In a burette's drive this piece closes the bearing housing from below and stops the piston at the top of its stroke. That stop is z = 0, on the screw's axis.

Above: a bearing, 21 across and 5 wide, lower face at z 3.5, free to slide on a wave washer (17 x 20.6, 1 high, 60 N). Three chassis posts, 24 from the axis at 30°, 150° and 270°, end at z 6 in spigots 5.27 across and 2.5 high, drilled for 2.9 mm screws from below. The bearing must line up with them.

Below: a glass cylinder, 30 across, ends at z −0.5 and needs guiding during assembly. The piston's top, 23.4 across with two flats 19 apart, can hit with 278 N; its 8 mm screw passes through.

At x ±24, z −7 the housing has flat bosses at y 0, open to −y, for 2.9 mm screws. Its inside is 58 across. 2,000 a year.

Stiffness and true seats matter here, so I mould it in PA6 with 30 % glass fibre, leave stock in the bearing seat, and cut that, the three post bores and the two screw holes across the ears afterwards.

The plate is 56.6 mm across and 2.5 mm thick. A 17 mm hole passes the screw and leaves a ledge for the wave washer. The cup above is 21.03 mm in bore: the bearing slides, and the 60 N keeps it pressed up. Three pillars take the spigots in bores of 5.3 mm, 2 mm deep, which centre the cover on the chassis.

The piston meets the flat underside around the hole on about 160 mm², so 278 N is 1.7 MPa. A skirt 5 mm deep goes over the glass with 0.3 mm of clearance and a flared mouth, and leads the cylinder in.

Two ears, 7.6 mm wide, hang down in front of the housing's bosses for the screws.

CAD program (CadQuery, mm):

```python
"""Bearing cover. The lower bearing slides in it on a wave washer. The chassis' spigots centre it, its skirt goes over the glass, and its ears are screwed to the housing."""

from math import cos, radians, sin, tan
import cadquery as cq

DRAFT = 1
CLEAR = 3.2
WALL = 2.5
FLOOR_Z = 39
DECK_Z = 52
GLASS_D = 30
STROKE = 90
OVERRUN = 2
DRIVE_SCREWS, EAR_W = [(x, 90) for x in (-24, 24)], 7.6  # the ears' screws into the housing, and the ears' width
PISTON_H = 18
BEARING, WAVE_IN, WAVE_H = (12, 21, 5), 17, 1  # 6801, and the wave washer under the lower one
COVER_R, COVER_Z = 28.3, FLOOR_Z + PISTON_H + STROKE + OVERRUN - DECK_Z
POST_Z = 103
POST_R = 24
POST_ANGLES, POST_END_D, POST_IN, COVER_POST_D = (30, 150, 270), 5.3, 2, 8
POSTS = [(POST_R * cos(radians(a)), POST_R * sin(radians(a))) for a in POST_ANGLES]

GLASS_R = GLASS_D / 2
SLIDING_SEAT = BEARING[1] + 0.03
POST_TOP = POST_Z + POST_IN - COVER_Z
machined = True

ear_z = DRIVE_SCREWS[0][1] - COVER_Z
seat_r = SLIDING_SEAT / 2
mouth = WALL + WAVE_H + BEARING[2]

# plate, skirt and bearing cup
cover = (
    cq.Workplane("XZ")
    .polyline([
        (WAVE_IN / 2, 0),
        (GLASS_R + 0.3, 0),
        (GLASS_R + 0.35, -3.5),
        (GLASS_R + 1.1, -5),
        (GLASS_R + 2.4, -5),
        (GLASS_R + 2.5, 0),
        (COVER_R, 0),
        (COVER_R - WALL * tan(radians(DRAFT)), WALL),
        (13, WALL),
        (12.9, mouth),
        (seat_r + 0.4, mouth),
        (seat_r, mouth - 0.6),
        (seat_r, WALL),
        (WAVE_IN / 2, WALL),
    ])
    .close()
    .revolve(360, (0, 0, 0), (0, 1, 0))
)

# posts
cover = cover.union(
    cq.Workplane("XY", origin=(0, 0, WALL))
    .pushPoints(POSTS)
    .circle(COVER_POST_D / 2)
    .extrude(POST_TOP - WALL, taper=0.6)
)

# ears
cover = cover.union(
    cq.Workplane("XY")
    .pushPoints([(x, -WALL / 2) for x, _ in DRIVE_SCREWS])
    .rect(EAR_W, WALL - 2 * ear_z * tan(radians(0.55)))
    .extrude(ear_z - EAR_W / 2, taper=0.55)
)

# screw holes through the posts
cover = cover.cut(
    cq.Workplane("XY")
    .pushPoints(POSTS)
    .circle((CLEAR + 0.2) / 2)
    .extrude(POST_TOP, taper=0.5)
)

if machined:
    cover = cover.cut(
        cq.Workplane("XY", origin=(0, 0, POST_TOP - POST_IN))
        .pushPoints(POSTS)
        .circle(POST_END_D / 2)
        .extrude(POST_IN)
    )
    cover = cover.cut(
        cq.Workplane("XZ")
        .pushPoints([(x, ear_z) for x, _ in DRIVE_SCREWS])
        .circle((CLEAR + 0.2) / 2)
        .extrude(2 * WALL, both=True)
    )

result = cover
```
